- Hinged front of a 600 V motor starter.
- Datum: lower left front corner of the box; x right, y back, z up, in mm.
- Box: 524 long, 221 high. Hinge lugs at its top and bottom reach x 542; pins with 5 mm tails turn in them at x 534, y 8. They must end flush outside.
- Latch, 3 thick, centred at x 6.2: passes between z 120 and 142 and hooks over the upper edge.
- Reset lever, 2 thick, at x 369, from z 20 to 101.
- Defeater shaft, 8 mm, at x 116, z 185.
- Two optional 30.5 mm pilot devices at x 270, z 63 and 158, each with a locating nib at the bottom. Unused places stay finger-safe.
- Label rivets, 2.5 mm: x 38, z 19 and 215; x 335, z 24 and 92.
- Two steel brackets and an M4 earth stud, at x 498, z 43, are welded inside.
- 1,500 a year; dry rooms.

A flat door would leave a gap round the box and nowhere to fix the hinge pins. The cover is therefore a shallow tray, 550 x 225 mm, with a 19 mm lip all round. The lip overlaps the box by 16 mm, with 0.5 mm of play above and below, and carries the pins 8 mm from its edge. Countersinks 7 mm wide let the pins' tails finish flush.

It is 1.5 mm DC01, punched on a turret, flanged with open corners, and painted after the brackets and the earth stud are welded in, with the stud masked. The turret suits the knockouts, which a laser cannot shear part way. Each 30.5 mm slug is pushed in 1 mm, so 0.5 mm of steel holds it until a device is wanted. A 4.8 mm hole through the rim, 16 mm below the centre, takes the device's nib.

The reset slot is 3.2 mm wide, 0.6 mm clear on each side of the lever.

The part in CadQuery (millimetres):

```python
"""Cover. The origin is the lower left front corner of its own outline; the brief's datum, the box's corner, lies at (2, 3, 2)."""

import cadquery as cq

SKIN = 1.5
BEND_R, PLAY = 2, 0.2  # inner bend radius; clearance at the open corners
LENGTH, HEIGHT, LIP = 550, 225, 19  # cover
MID = HEIGHT / 2
HINGE = (536, 11)
HINGE_SINK = 7
PILOTS, PILOT_D, KNOCK = [(272, MID + dz) for dz in (47.5, -47.5)], 30.5, 1  # 30.5 mm pilot devices
KEY_D, KEY_DROP = 4.8, 16  # each knockout's keyway is a hole through its rim
BLANKS, BLANK, BLANK_H = [(x, PILOTS[0][1]) for x in (325, 367)], (13, 42, 6), 0.3  # oblong knockouts
LATCH_SLOT_AT, LATCH_SLOT = (8.2, 132.5), (6.2, 23)
RESET_X, RESET_SLOT_Z, RESET_SLOT = 371, 61.5, (3.2, 85)
LABEL_HOLE = 2.6
RATING_AT = (40, 119)
RATING_HOLES = [(0, 98), (0, -98)]
ARROW_AT, ARROW_HOLES = (337, 17), [(0, 9), (0, 77)]
TAIL_HOLE = 5.1
DEFEATER_AT = (118, 187)
DEFEATER_HOLE = 8.4


def shifted(points, by):
    return [(x + by[0], y + by[1]) for x, y in points]


LABEL_RIVETS = shifted(RATING_HOLES, RATING_AT) + shifted(ARROW_HOLES, ARROW_AT)
KEYS = shifted(PILOTS, (0, -KEY_DROP))


def knockouts(body, slugs):
    """Slugs sheared part way into the cover."""
    return body.union(slugs.translate((0, SKIN, 0))).cut(slugs)


drilled = True

corner = BEND_R + SKIN
cover = (
    cq.Workplane("XY")
    .box(LENGTH, LIP, HEIGHT, centered=False)
    .faces("<Y")
    .edges()
    .fillet(corner)
)
hollow = (
    cq.Workplane("XY")
    .box(LENGTH - 2 * SKIN, LIP - SKIN, HEIGHT - 2 * SKIN, centered=False)
    .faces("<Y")
    .edges()
    .fillet(BEND_R)
    .translate((SKIN, SKIN, SKIN))
)
cover = cover.cut(hollow)

# open corner reliefs
corners = cq.Workplane("XZ").pushPoints([(x, z) for x in (0, LENGTH) for z in (0, HEIGHT)])
cover = cover.cut(corners.box(2 * corner, 2 * corner, 2 * corner, combine=False).combine())
cover = cover.cut(
    corners.box(2 * (SKIN + PLAY), 2 * (SKIN + PLAY), 2 * LIP, combine=False).combine()
)

pilots = cq.Workplane("XZ").pushPoints(PILOTS).circle(PILOT_D / 2).extrude(-KNOCK)
cover = knockouts(cover, pilots)
blanks = (
    cq.Workplane("XZ")
    .pushPoints(BLANKS)
    .rect(BLANK[0], BLANK[1])
    .extrude(-BLANK_H)
    .edges("|Y")
    .fillet(BLANK[2])
)
cover = knockouts(cover, blanks)

openings = (
    cq.Workplane("XZ")
    .moveTo(*LATCH_SLOT_AT)
    .rect(*LATCH_SLOT)
    .moveTo(RESET_X, RESET_SLOT_Z)
    .rect(*RESET_SLOT)
    .pushPoints(LABEL_RIVETS)
    .circle(LABEL_HOLE / 2)
    .moveTo(*DEFEATER_AT)
    .circle(DEFEATER_HOLE / 2)
    .extrude(-SKIN)
)
cover = cover.cut(openings)

for side, z in (("<Z", 0), (">Z", HEIGHT)):
    cover = (
        cover.faces(side)
        .workplane(origin=(*HINGE, z))
        .cskHole(TAIL_HOLE, HINGE_SINK, 90, depth=SKIN)
    )

if drilled:
    keys = cq.Workplane("XZ").pushPoints(KEYS).circle(KEY_D / 2).extrude(-(SKIN + KNOCK))
    cover = cover.cut(keys)

result = cover
```
